The load cable of an outdoor generator set enters an outlet box in the side wall. This part closes the hatch's lower end and holds the cable glands. Datum: hatch middle on the wall's outer face; x across, y up, z out.
- Opening into the box: x ±125, y −170 to −110.
- Seats: four M6 nuts at x ±142, y −122 and −170, ending at z 4.
- A sponge gasket, squeezed from 6 to 4, fills the gap to the wall round the opening, down to y −185.
- Glands: M50 for the load cable at x 0, M20 at x 90; locknuts 60 and 26 across flats. Both cables rise from the ground.
- Busbars end at y −55; the cores need 250 to fan out.
- A rain hood follows, clear inside over x ±127, y −326 to −106, out to z 87. Its rim reaches x ±155, y −83, and lies on a rubber strip squeezed to 2. The four seat screws pass through rim, strip and plate; two M6 studs on this part hold the hood lower down, at x ±142, y −290.
- Rain; earthed through its screws.
- 300 a year.

Both cables come up from the ground, so the part is an angle: a plate against the wall, and a floor folded outward for the glands. The gland mouths face down and shed rain, and the cores have 262 mm from the floor to the busbars.

It is 3 mm DC01, laser-cut, folded once and powder-coated. The hood's two studs, M6 × 12, are welded on before coating; the program doesn't draw them.

The coat is left off round the four screws, which are to earth the plate. As drawn they don't do so reliably: they press it on its nuts only through the hood's rubber strip, which settles. Before it is made, the strip needs a steel ring at each screw, 12 across, 6.6 in the bore and 2 thick, so that the screws clamp on steel. Whenever the hood is off, the screws must go back in to hold and earth the plate.

The plate is 310 wide and, fold included, 237 high, with a 250 × 60 window that matches the opening and four 6.6 holes. The floor is only 250 wide: it fits inside the hood with 2 mm at each side, while the plate's edges stay outside to take the hood's rim.

The gland holes, 50.3 and 20.3, lie 41 in front of the plate. The large locknut measures 69 over its corners, which leaves 6 to the plate and 4 to the hood.

CAD program (CadQuery, mm):

```python
"""Gland plate. A window to the outlet box, and a floor that is folded outward for the glands; origin in the hatch's middle, on the plate's back, which stands 4 off the wall: z 0 here is z 4 in the brief."""

import cadquery as cq

CLEAR = {4: 4.5, 5: 5.5, 6: 6.6, 8: 9, 10: 11, 12: 13.5}  # clearance holes, ISO 273 medium
GLAND_PLAY = 0.3
SKIN = 2
TAPE_GAP = 2
HATCH_W = 250
HATCH_OPENINGS = [(-170, -110), (-67, 165)]
COVER_W = 310
COVER_T = 3
COVER_SCREWS, ENTRY_SCREW_Y = (284, 216), (-122, -170)
ENTRY_TOP, ENTRY_FLOOR, ENTRY_AXIS = -83, -320, 44  # the load cable rises through the gland plate's floor, and its cores have 260 to fan out
HOOD_D = 80
SITE_GLANDS = {50: 0, 20: 90}

ENTRY_SCREWS = [(x, y) for x in (-COVER_SCREWS[0] / 2, COVER_SCREWS[0] / 2) for y in ENTRY_SCREW_Y]

heel, reach = ENTRY_FLOOR + 3 * COVER_T, COVER_T + TAPE_GAP + HOOD_D - SKIN - 1
bend = 2 * COVER_T  # outside radius of the fold; the inside radius is the sheet's thickness

plate = (
    cq.Workplane("XY", origin=(0, heel, 0))
    .box(COVER_W, ENTRY_TOP - heel, COVER_T, centered=(True, False, False))
    .edges("|Z")
    .fillet(5)
)

floor = (
    cq.Workplane("YZ")
    .moveTo(ENTRY_FLOOR, reach)
    .lineTo(ENTRY_FLOOR, bend)
    .tangentArcPoint((ENTRY_FLOOR + bend, 0), relative=False)
    .lineTo(heel, 0)
    .lineTo(heel, COVER_T)
    .lineTo(ENTRY_FLOOR + bend, COVER_T)
    .tangentArcPoint((ENTRY_FLOOR + COVER_T, bend), relative=False)
    .lineTo(ENTRY_FLOOR + COVER_T, reach)
    .close()
    .extrude(HATCH_W / 2, both=True)
)

low, high = HATCH_OPENINGS[0]
window = (
    cq.Workplane("XY", origin=(0, low, 0))
    .box(HATCH_W, high - low, COVER_T, centered=(True, False, False))
    .edges("|Z")
    .fillet(10)
)

screws = cq.Workplane("XY").pushPoints(ENTRY_SCREWS).circle(CLEAR[6] / 2).extrude(COVER_T)

angle = plate.union(floor).cut(window).cut(screws)
for size, x in SITE_GLANDS.items():
    gland = (
        cq.Workplane("XZ", origin=(x, ENTRY_FLOOR, ENTRY_AXIS))
        .circle((size + GLAND_PLAY) / 2)
        .extrude(-COVER_T)
    )
    angle = angle.cut(gland)

result = angle
```
